We need the pivot for a folding rotor arm: 1,600 a year, four to each aircraft.

It stands upright through a fork with two cheeks, each 11 mm thick. Measured from the joint's mid-height, the cheeks run from 32 to 43 mm above and below, and are reamed in line to 16 mm. Between them the arm turns on two PTFE-lined bushes of 16.02 mm bore, which cover 14.4 to 31.4 mm above and below.

At full thrust the arm puts 840 N m on the joint in the upright plane, which the cheeks resist as a pair of forces along the arm. The arm folds by hand through 134 degrees, a few times a day.

The pin must not work loose, yet has to come out for service with ordinary hand tools. There is 20 mm free above and below the fork in use; for service the upper propeller is turned aside, and the pin can then be drawn straight up and out. Pesticide mist reaches it.

The cheeks' middles are 75 mm apart, so each takes 840 / 0.075 = 11.2 kN. From there to the middle of the bush is 14.6 mm. Taken as point loads, that bends the pin with at most 164 N m, or about 410 MPa in a 16 mm shank. Mild steel would yield, so the pin is 42CrMo4, turned and hardened.

The shank is ground to 15.96 mm for the lined bushes and nickel-plated against the mist. It runs unbroken through both cheeks, so no thread or groove lies where the bending is.

A round head, 24 mm across and 3.5 mm thick, rests on the upper cheek. Two flats are milled on it, 19 mm apart, so that a spanner can hold it while the nut is turned. A plain rim would give no tool a proper hold: medium thread locker on M12 takes some 25 N m to break, but pliers that squeeze the rim with 2 kN would hold only 2 x 2000 x 0.15 x 0.012 = 7 N m, and their teeth would cut the nickel. Below, the shank stops 0.3 mm inside the cheek's face, so a washer bears on the fork and not on the pin's shoulder. An M12 thread with a relief groove follows, long enough for the washer and a thin nut set in thread locker.

A centre hole in the threaded end supports the pin in the lathe.

CAD program (build123d, mm):

```python
"""Hinge pin."""

from math import radians, tan
from build123d import *

CUT = Mode.SUBTRACT
CENTRE_HOLE = 3
PIN_D = 16
FORK_H = 43
PIN_THREAD = 12
HEAD_FLATS = 19


def outline(points, plane=Plane.XY):
    """A sketch through (u, v) or (u, v, corner radius)."""
    with BuildSketch(plane) as sketch:
        Polygon(*(p[:2] for p in points), align=None)
        for u, v, radius in (p for p in points if len(p) == 3):
            fillet(sketch.vertices().sort_by_distance((u, v, 0))[0], radius)
    face = sketch.sketch.face()
    return face if face.normal_at().dot(plane.z_dir) > 0 else -face


def revolved(profile, plane=Plane.XY):
    """(radius, height) points turned about the plane's normal."""
    return plane * Solid.revolve(outline(profile, Plane.XZ), 360, Axis.Z)


def turn(profile, plane=Plane.XY, mode=Mode.ADD):
    add(revolved(profile, plane), mode=mode)


def centred(profile):
    """Closes a shaft's profile, with a centre hole in its first end."""
    return [(0, profile[0][1] + CENTRE_HOLE), (CENTRE_HOLE * tan(radians(30)), profile[0][1]), *profile, (0, profile[-1][1])]


def pin_profile():
    r, thread, shoulder, tip = PIN_D / 2 - 0.02, PIN_THREAD / 2, 0.3 - FORK_H, -FORK_H - 11
    return [(thread - 0.9, tip), (thread, tip + 0.9), (thread, shoulder), (r - 0.6, shoulder), (r, shoulder + 0.6), (r, FORK_H), (12, FORK_H), (12, FORK_H + 2.5), (11, FORK_H + 3.5)]


profile = pin_profile()
with BuildPart() as pin:
    turn(centred(profile))
    shoulder = profile[2][1]
    turn([(4.7, shoulder - 2.8), (7, shoulder - 2.8), (7, shoulder), (4.7, shoulder)], mode=CUT)      # thread relief
    with Locations((0, HEAD_FLATS / 2 + 5, FORK_H + 2), (0, -HEAD_FLATS / 2 - 5, FORK_H + 2)):      # flats for a spanner
        Box(30, 10, 6, mode=CUT)

result = pin.part
```
